A track is driven by two plastic sprockets, one at each side of a fixed motor housing 120 mm in diameter. We need the rotating piece that joins them round that housing and keeps their teeth in line. Forty are needed a year.

Measured from the track's middle plane, the sprockets' mounting faces lie 103 mm to each side. Each sprocket has a spigot 149.4 mm in diameter and 4 mm long, and seven holes for M6 screws on a 168 mm circle. Outside 220 mm diameter their teeth reach 20 mm inward from the faces.

Torque enters at the outboard sprocket only. At the 270 N m peak, half of it must cross to the inboard one, with half of the 1.9 kN belt pull. The motor sheds its heat through the housing's wall, and sea water and sand get in everywhere.

Half the peak torque is 135 N m, which is little for a tube this wide. A wall of 3 mm, 156 mm outside and 150 mm inside, sees 135,000 / (2 × 18,385 × 3) = 1.2 MPa in shear. Strength does not set the wall; the piece only has to be stiff and light, and 15 mm remains free round the housing.

It is turned from thick-walled 6061-T6 tube, 206 mm long over its end faces. The 150 mm bore also centres the sprockets' spigots. Each end has a flange 182 mm across and 12 mm thick, which stays well inside the teeth and gives the seven M6 screws a full through thread. A dividing jig drills both flanges at the same angles, and that puts the sprockets in phase.

Eighteen openings of 25 mm, in three rings of six, let air and water reach the housing and let sand fall out. They still leave about two thirds of the wall in each ring.

The part in CadQuery (millimetres):

```python
"""Drum."""

import cadquery as cq

ROW_X = 113
WHEEL_T = 20
WHEEL_X = ROW_X - WHEEL_T / 2
DRUM_D, DRUM_BORE, DRUM_FLANGE, DRUM_PCD, DRUM_SCREWS, DRUM_VENTS = 156, 150, 182, 168, 7, range(30, 360, 60)


def make_drum():
    """Ties the two sprockets in phase round the drive housing."""
    flange = 12
    half = [
        (DRUM_D / 2, WHEEL_X - flange),
        (DRUM_FLANGE / 2, WHEEL_X - flange),
        (DRUM_FLANGE / 2, WHEEL_X),
        (DRUM_BORE / 2, WHEEL_X),
    ]
    drum = (
        cq.Workplane("XZ")
        .polyline(half + [(x, -z) for x, z in half[::-1]])
        .close()
        .revolve(360, (0, 0), (0, 1))
        .faces("<Z or >Z")
        .edges()
        .chamfer(0.5)
    )

    screws = (
        cq.Workplane("XY")
        .polarArray(DRUM_PCD / 2, 0, 360, DRUM_SCREWS)
        .circle(6 / 2)
        .extrude(WHEEL_X, both=True)
    )
    drum = drum.cut(screws)

    # air and water reach the housing, and sand falls out
    vents = (
        cq.Workplane("YZ")
        .pushPoints([(0, z) for z in (-60, 0, 60)])
        .circle(25 / 2)
        .extrude(DRUM_FLANGE / 2)
    )
    for angle in DRUM_VENTS:
        drum = drum.cut(vents.rotate((0, 0, 0), (0, 0, 1), angle))
    return drum


result = make_drum()
```
